The pilot of an exoskeleton commands it from a small controller at the front end of the right crutch's handle. The lower housing is to be designed; a deck with screen, keys and stop button closes it. Datum: the centre of the handle's end face.

- Handle: end 34 mm across for a length of 10 mm, an M4 thread on its axis, and a 6.5 mm hole, 5 mm deep, 9.5 mm below the axis.
- Deck: centre of its top face 38 mm forward and 47 mm up, tilted 18° toward the pilot. It is 114 mm wide, 88 mm long, narrows to 60 mm at the pilot's end, and is 2.5 mm thick.
- Circuit board: its underside lies 11 mm below the deck's top. From the deck's centre, deck and board have screw points at (±47, 34 forward) and (±32, 12 back).
- Battery cell: 40 x 30 x 5 mm, under the board.
- USB-C socket in the middle of the front edge, with a slide switch 24 mm beside it, to the pilot's left. Both sit on the board's underside.
- It may not turn when the thumb hits the stop. One a year.

A tilted tray on a round socket has no easy direction for a cutter or a mould, but prints in one piece in PA12.

The tray follows the deck's outline with 2 mm walls and is 22 mm deep below the deck's top. That leaves 9 mm between board and floor, enough for the 5 mm cell. Four 9 mm bosses carry the board. Screws enter them from below, pass through the board and pull the deck down, so the top stays free of heads.

Underneath, a 40 mm socket takes the handle's end in a bore 34.5 mm wide and 10 mm deep. One M4 screw on the axis holds it, reached through a 12 mm channel from the front. That screw alone would let the controller turn, so a 6 mm peg enters the hole below the axis. A tapered web joins socket and tray.

In the front wall, a 13 x 7 mm slot passes a USB-C plug, and a 12 x 6 mm slot lets a fingernail reach the switch.

The model, in CadQuery:

```python
"""Controller housing. Drawn from the middle of its deck; a socket under it grips the end of the handle."""

from math import cos, radians, sin
import cadquery as cq

CLEAR = {3: 3.4, 4: 4.5, 5: 5.5, 6: 6.6, 8: 9}
HEAD = {3: 5.5, 4: 7, 5: 8.5, 6: 10, 8: 13}  # ISO 4762
WALL = 2.5
PRINT_FIT = 0.5


def mirrored(points):
    """The points and their twins at -X."""
    return [*points, *[(-p[0], *p[1:]) for p in reversed(points) if p[0]]]


HANDLE_Z = 846
HANDLE_END_D = 34
HANDLE_L, HANDLE_END_L = 128, 10  # from the crutch tube's axis to the end face; length of the thick end
DECK, DECK_TILT, DECK_AT, DECK_DEPTH = (114, 88, 60), 18, (-38 - HANDLE_L, 893), 22  # width, length, rear width
DECK_SCREWS = mirrored([(47, -34), (32, 12)])
DECK_BOARD_Z = -11
SOCKET_L, PEG_D, PEG_L, PEG_AT, DECK_SUNK = 34, 6, 4, -9.5, 3.5  # a peg keeps the controller from turning on the handle
DECK_USB, DECK_SWITCH = (0, -37.4), (24, -38.6)


def handle_plane(y, z):
    """A plane across the handle, seen from the deck."""
    tilt = radians(DECK_TILT)
    deck = cq.Plane((0, *DECK_AT), (1, 0, 0), (0, sin(tilt), cos(tilt)))
    return cq.Plane(deck.toLocalCoords(cq.Vector(0, y, z)), (1, 0, 0), (0, cos(tilt), sin(tilt)))


def deck_outline(inset):
    wide, long, narrow = DECK
    points = mirrored([(wide / 2 - inset, inset - long / 2), (wide / 2 - inset, -inset / 2), (narrow / 2 - inset, long / 2 - inset)])
    return (
        cq.Sketch()
        .polygon([*points, points[0]])
        .vertices("<<Y[1]").fillet(8).reset()
        .vertices("<Y").fillet(6 - inset).reset()
        .vertices(">Y").fillet(8 - inset).reset()
    )


def neck_outline(wide, y0, y1, z):
    points = mirrored([(wide, y0), (wide, y1)])
    sketch = cq.Sketch().polygon([*points, points[0]]).vertices().fillet(4).reset()
    return sketch.moved(cq.Location(cq.Vector(0, 0, z)))


socket = handle_plane(HANDLE_END_L - HANDLE_L, HANDLE_Z)
deck_top = cq.Workplane("XY", origin=(0, 0, -WALL))

housing = deck_top.placeSketch(deck_outline(0)).extrude(WALL - DECK_DEPTH)
housing = housing.union(cq.Workplane(socket).circle(HANDLE_END_D / 2 + 3).extrude(-SOCKET_L))
neck = (
    cq.Workplane("XY")
    .placeSketch(neck_outline(27, -14, 40, 1 - DECK_DEPTH), neck_outline(14, 26, 40, -40))
    .loft()
)
housing = housing.union(neck)
inside = deck_top.placeSketch(deck_outline(2)).extrude(WALL + 2 - DECK_DEPTH)
housing = housing.cut(inside)

posts = (
    cq.Workplane("XY", origin=(0, 0, 1 - DECK_DEPTH))
    .pushPoints(DECK_SCREWS)
    .circle(4.5)
    .extrude(DECK_BOARD_Z + DECK_DEPTH - 1)
)
housing = (
    housing.union(posts)
    .copyWorkplane(cq.Workplane("back", origin=(0, 0, -DECK_DEPTH)))
    .pushPoints(DECK_SCREWS)
    .cboreHole(CLEAR[3], HEAD[3] + 1, DECK_SUNK)
)

housing = housing.cut(cq.Workplane(socket).circle((HANDLE_END_D + PRINT_FIT) / 2).extrude(-HANDLE_END_L))
peg = cq.Workplane(handle_plane(-HANDLE_L - 1, HANDLE_Z + PEG_AT)).circle(PEG_D / 2).extrude(PEG_L + 1)
housing = housing.union(peg)
housing = housing.cut(cq.Workplane(socket).circle(CLEAR[4] / 2).extrude(-SOCKET_L))
housing = housing.cut(cq.Workplane(socket).workplane(offset=-HANDLE_END_L - 4).circle(12 / 2).extrude(-70))

front = cq.Workplane("XZ", origin=(0, -DECK[1] / 2, 0))
# takes a USB-C plug
housing = housing.cut(front.pushPoints([(DECK_USB[0], DECK_BOARD_Z - 1.6)]).slot2D(13, 7).extrude(-2))
# a fingernail's way to the on and off switch
housing = housing.cut(front.pushPoints([(DECK_SWITCH[0], DECK_BOARD_Z - 0.8)]).slot2D(12, 6).extrude(-2))

result = housing
```
